Datum: midway between the two shafts, on the gear side.

- Closes the outer side of a gear pump for adhesive at 190 °C and 96 bar; 100 a year.
- Gear case: 84 x 78 mm face, M8 screws at (±30, ±27), 6 mm dowels at (0, ±29). Melt pushes the plate off with up to 16 kN.
- Shafts: 12 mm, at (±15, 0). The left one ends 13 mm beyond the gears; the right one runs on to a motor. Each bears sideways here with 2.2 kN.
- Shaft seal on the right shaft: 22 mm outside, 7 mm long; it can't hold pump pressure.
- A guard covers the seal, on three M4 screws at 16 mm radius round the right shaft, the first toward +x.
- Suction port at (0, 12), delivery at (0, -12). The meshing teeth trap melt between them.

The plate is at once a cover, two bearings and a seal housing. Gears and shafts run directly on it, so it is tool steel O1: milled, hardened, then ground flat, with the bores finished last.

At 20 mm thick it holds the left shaft in a blind bore 13.5 mm deep. On the right, a 9 mm recess for the seal leaves 11 mm of bearing: 2.2 kN / (12 × 11) = 17 MPa.

Melt creeping along that bearing would load the seal. A 2.5 mm hole leads it from the 2 mm space behind the seal to a groove, 3 mm wide and 1 mm deep, that runs to suction and also drains the left shaft. Two short grooves on the centre line release the melt trapped by the teeth, one to each port. The corner screws sit 12 mm from the edges, 1.5 diameters.

The part in FreeCAD (millimetres):

```python
"""Front plate. Here z = 0 is the outer face; the gear side, where the datum lies, is at z = -20."""

import FreeCAD as App
import Part
from FreeCAD import Vector
from math import cos, radians, sin

PITCH = {3: 0.5, 4: 0.7, 5: 0.8, 6: 1, 8: 1.25, 10: 1.5, 16: 2, 24: 3}
CLEAR = {3: 3.4, 4: 4.5, 5: 5.5, 6: 6.6, 8: 9, 10: 11, 16: 17.5}


def corners(a, b, x=0, y=0):
    return [(x + i * a, y + j * b) for j in (-1, 1) for i in (-1, 1)]


def circle_of(radius, number, start):
    return [(radius * cos(radians(start + k * 360 / number)), radius * sin(radians(start + k * 360 / number))) for k in range(number)]


PORT = 14
MODULE = 1.5
TEETH = 20
SHAFT_D = 12
GEAR_X = MODULE * TEETH / 2
PUMP_PLATE, PLATE_T, JOURNAL_L = (84, 78), 20, 13
PUMP_SCREWS, PUMP_DOWELS, SEAL_SCREWS = corners(30, 27), [(0, -29), (0, 29)], circle_of(16, 3, 0)
SEAL_D = 22
SEAL_ROOM = 9
DRAIN, DRAIN_W, DRAIN_DEPTH, DRAIN_AT, DRAIN_D = [(-GEAR_X, 0), (0, PORT - 2), (GEAR_X, 0)], 3, 1, (7.7, 5.8), 2.5
TRAP_RELIEFS = [((0, s * 3.6), (0, s * (PORT - 2))) for s in (-1, 1)]  # their tips end where the teeth close a pocket


def drill(x, y, d, depth):
    """A plain hole down from the outer face, as a body to cut."""
    return Part.makeCylinder(d / 2, depth, Vector(x, y, -depth))


def tapped(d, depth):
    """A tapped hole with its core drilled two pitches deeper, as a body to cut."""
    pitch = PITCH[d]
    core = round(d - pitch, 1)
    end = depth + 2 * pitch
    tip = Part.makeCone(0, core / 2, 0.3 * core, Vector(0, 0, -end - 0.3 * core))
    return drill(0, 0, d, depth).multiFuse([drill(0, 0, core, end), tip])


def pump_plate(thickness):
    length, width = PUMP_PLATE
    body = Part.makeBox(length, width, thickness, Vector(-length / 2, -width / 2, -thickness))
    upright = [e for e in body.Edges if abs(e.tangentAt(e.FirstParameter).z) > 0.99]
    body = body.makeFillet(6, upright)
    holes = [drill(x, y, CLEAR[8], thickness) for x, y in PUMP_SCREWS]
    holes += [drill(x, y, 6, thickness) for x, y in PUMP_DOWELS]
    return body.cut(holes)


def slot(a, b, width, height):
    """A slot with round ends about a and b, extruded upwards."""
    tip = (b - a).normalize() * (width / 2)
    side = Vector(-tip.y, tip.x, 0)
    outline = Part.Wire([
        Part.LineSegment(a - side, b - side).toShape(),
        Part.Arc(b - side, b + tip, b + side).toShape(),
        Part.LineSegment(b + side, a + side).toShape(),
        Part.Arc(a + side, a - tip, a - side).toShape(),
    ])
    return Part.Face(outline).extrude(Vector(0, 0, height))


def side_grooves(body, z):
    """They lead what leaks along the journals back to the inlet, so that no pressure stands on the shaft seal, and free the melt that the mesh traps."""
    for (x0, y0), (x1, y1) in [*zip(DRAIN, DRAIN[1:]), *TRAP_RELIEFS]:
        bottom = z - DRAIN_DEPTH
        groove = slot(Vector(x0, y0, bottom), Vector(x1, y1, bottom), DRAIN_W, 2 * DRAIN_DEPTH)
        body = body.cut(groove)
    return body


plate = pump_plate(PLATE_T)
plate = plate.cut(drill(GEAR_X, 0, SHAFT_D, PLATE_T))
plate = plate.cut(Part.makeCylinder(SHAFT_D / 2, JOURNAL_L + 0.5, Vector(-GEAR_X, 0, -PLATE_T)))
for x, y in SEAL_SCREWS:
    plate = plate.cut(tapped(4, 10).translated(Vector(GEAR_X + x, y, 0)))
plate = plate.cut(drill(GEAR_X, 0, SEAL_D, SEAL_ROOM))
plate = plate.cut(drill(*DRAIN_AT, DRAIN_D, PLATE_T))
plate = side_grooves(plate, -PLATE_T)

result = plate.removeSplitter()
Part.show(result)
```
